A two-part housing closes round the bevel gears at the tail of a model helicopter and grips its boom; this is the right half. The datum is where the two gear axes cross, on the joint plane, x forward. The gears are 17.4 mm across. The 20 mm boom starts at x = 16 and has a 3.1 mm hole in its side at x = 34. A bearing plug, 19.8 mm across, stands out of its end to x = 13.05.

The tail shaft points right in a 4 x 9 x 4 mm bearing that starts 13 mm out; a slider on the shaft comes in to 18 mm. The left half has a round lip, 19.96 mm across and 2 mm high, centred on that shaft. M2 bolts join the halves at x = 17 and 25, 13.2 mm up, and at x = 25, 13.2 mm down. A 2.2 mm screw follows at x = -13.8. A control lever hangs on an M2 screw at x = 20, 25.5 mm out, under a face 5.7 mm below the axis, with about 100 N on it at worst. Its pushrod pulls along the boom with 86 N, 16 mm below the axis. 300 a year.

Gear room, boom clamp and lever bracket meet in one small piece, and 300 a year would hardly pay for a mould with so many directions. It is printed in PA12, and only the faces that matter are then bored: the bearing seat, 9.02 mm, and the 20 mm recess for the other half's lip. Both are cut in one set-up, so the two shaft bearings line up.

The gear room has 1.5 mm walls. Ahead of it a half sleeve reaches to x = 41 with a 1.6 mm wall. There the joint stands back 0.15 mm, so the bolts squeeze the boom while the halves still meet round the gears. A peg enters the boom's hole and stops it from turning.

The lever's lug is 10 mm deep and widens from 6 mm at its tip to about 12 mm at the sleeve. The pushrod's 86 N on a 14 mm lever bends it there to about 5 MPa. The rod runs 15 mm below the lug's middle, so it also twists the lug, to about 5 MPa in shear. Together they count as about 10 MPa, and printed PA12 breaks at about 45 MPa. It takes a melted-in M2 insert.

The model, in CadQuery:

```python
"""Tail case right. z runs out to the right along the tail shaft, x forward and y up."""

import cadquery as cq

CLEAR = {2: 2.2, 2.5: 2.7, 3: 3.2}
TAPPING_CLEAR = 2.4
SHAFT_BEARING = (4, 9, 4)
TAIL_STUD = (5.25, 2.3, 1)
BOND = 0.02
LEAD_IN = 0.3
BOOM_D = 20
BEVEL_SEAT = 13
BUSH_FLANGE = (4.6, 0.3)
LEVER_THICK = 3
LEVER_HUB = (6, 7)
PEG_D = 3
CLAMP_WALL = 1.6
CLAMP_GAP = 0.15
CASE_R, CASE_DEPTH, CASE_WALL, CASE_FRONT, CASE_BOSS, CASE_PEG = 11.5, 11.3, 1.5, 41, (12.5, 17.8), 34
CASE_BOLTS, CASE_POST_D, CASE_POSTS, CASE_WINDOW = ((17, 13.2), (25, 13.2), (25, -13.2)), 4.8, 5.4, (9.3, 3.6, 12)
CASE_LIP, CASE_EAR, CASE_EARS = (2, 3.5), (-13.8, 5.2), 3  # lip: height, front end; ear: place, diameter, and its height
SLIDER_Y = -22.5
SLIDER_RING_D = 12.5
SLIDER_BALL = 3
CRANK_PIVOT = (20, SLIDER_Y - SLIDER_BALL)
CRANK_LUG = (10, 12)  # depth, and how far its root reaches ahead of the pivot
CRANK_Z = -SLIDER_RING_D / 2 - TAIL_STUD[0]
CRANK_SEAT = CRANK_Z - LEVER_THICK / 2 + LEVER_HUB[1] + BUSH_FLANGE[1]


def seat(z, d, depth):
    """A cutter for a seat with its lead-in, upwards from z on the shaft's axis."""
    return (
        cq.Workplane("XZ", origin=(0, 0, z))
        .polyline([(0, 0), (d / 2 + LEAD_IN, 0), (d / 2, LEAD_IN), (d / 2, depth), (0, depth)])
        .close()
        .revolve(360, (0, 0, 0), (0, 1, 0))
    )


def boom_peg(x):
    """A peg that reaches through the boom's wall, from a half shell that lies above z = 0."""
    return cq.Solid.makeCone(
        PEG_D / 2 - 0.1, PEG_D / 2, 2.5, cq.Vector(x, 0, BOOM_D / 2 - 1.5), cq.Vector(0, 0, 1)
    )


(boss, top), (lip_height, lip_end), (ear, ear_d) = CASE_BOSS, CASE_LIP, CASE_EAR

case = (
    cq.Workplane("XY", origin=(-CASE_R, 0, 0))
    .box(CASE_R + BEVEL_SEAT + 1, 2 * CASE_R, CASE_DEPTH, centered=(False, True, False))
    .edges("|Z and <X")
    .fillet(CASE_R - 0.1)
    .faces(">Z")
    .edges("not >X")
    .fillet(2)
)
case = case.union(cq.Workplane("XY").circle(boss / 2).extrude(top))

clamp_r = BOOM_D / 2 + CLAMP_WALL
clamp = (
    cq.Workplane("YZ", origin=(BEVEL_SEAT - 1, 0, 0))
    .moveTo(-clamp_r, 0)
    .threePointArc((0, clamp_r), (clamp_r, 0))
    .close()
    .extrude(CASE_FRONT - BEVEL_SEAT + 1)
)
case = case.union(clamp)
case = case.union(cq.Workplane("XY").pushPoints(CASE_BOLTS).circle(CASE_POST_D / 2).extrude(CASE_POSTS))

# a screw behind the gears keeps the joint shut
case = case.union(
    cq.Workplane("XY").center(-CASE_R, 0).slot2D(2 * (-CASE_R - ear) + ear_d, ear_d).extrude(CASE_EARS)
)

# lug for the bellcrank
x, end, (depth, root) = CRANK_PIVOT[0], 3 - CRANK_PIVOT[1], CRANK_LUG
lug = (
    cq.Workplane("XZ", origin=(0, CRANK_SEAT, 0))
    .polyline([(x - 3, 2), (x + root, 2), (x + 3, end), (x - 3, end)])
    .close()
    .extrude(-depth)
    .edges("|Y and >Z")
    .fillet(2.8)
)
case = case.union(lug)

# the halves meet round the gears, and gape along the boom to clamp it
case = case.cut(
    cq.Workplane("XY", origin=(BEVEL_SEAT + 1, 0, 0))
    .box(CASE_FRONT, 2 * BOOM_D, 2 * CLAMP_GAP, centered=(False, True, True))
)

room = CASE_R - CASE_WALL
case = case.cut(seat(0, 2 * room, lip_height))
cavity = (
    cq.Workplane("XY", origin=(0, 0, CASE_DEPTH - CASE_WALL))
    .circle(room)
    .extrude(-CASE_DEPTH - lip_height)
    .union(
        cq.Workplane("XY", origin=(lip_end + 0.5 + (BEVEL_SEAT - lip_end - 2) / 2, 0, CASE_DEPTH - CASE_WALL))
        .rect(BEVEL_SEAT - lip_end - 2, 2 * room)
        .extrude(-CASE_DEPTH - lip_height)
    )
)
case = case.cut(cavity)
case = case.cut(cq.Workplane("YZ", origin=(lip_end + 0.5, 0, 0)).circle(BOOM_D / 2 - 1).extrude(BEVEL_SEAT))
case = case.cut(cq.Workplane("YZ", origin=(BEVEL_SEAT - 0.5, 0, 0)).circle(BOOM_D / 2).extrude(CASE_FRONT))
case = case.cut(
    seat(
        CASE_DEPTH - CASE_WALL,
        SHAFT_BEARING[1] + BOND,
        BEVEL_SEAT + SHAFT_BEARING[2] - CASE_DEPTH + CASE_WALL,
    )
)

for d, places in {SHAFT_BEARING[1] - 2: [(0, 0)], CLEAR[2]: CASE_BOLTS, TAPPING_CLEAR: [(ear, 0)]}.items():
    case = case.cut(cq.Workplane("XY").pushPoints(places).circle(d / 2).extrude(top + 1))

window = (
    cq.Workplane("XY", origin=(CASE_WINDOW[0], 0, 0))
    .rect(*CASE_WINDOW[1:])
    .extrude(top)
    .edges("|Z")
    .fillet(1)
)
case = case.cut(window)
case = case.union(cq.Workplane(obj=boom_peg(CASE_PEG)))

# seat for the bellcrank's insert
case = case.cut(
    cq.Workplane("XZ", origin=(CRANK_PIVOT[0], CRANK_SEAT, -CRANK_PIVOT[1])).circle((2 + 1) / 2).extrude(-6)
)

result = case
```
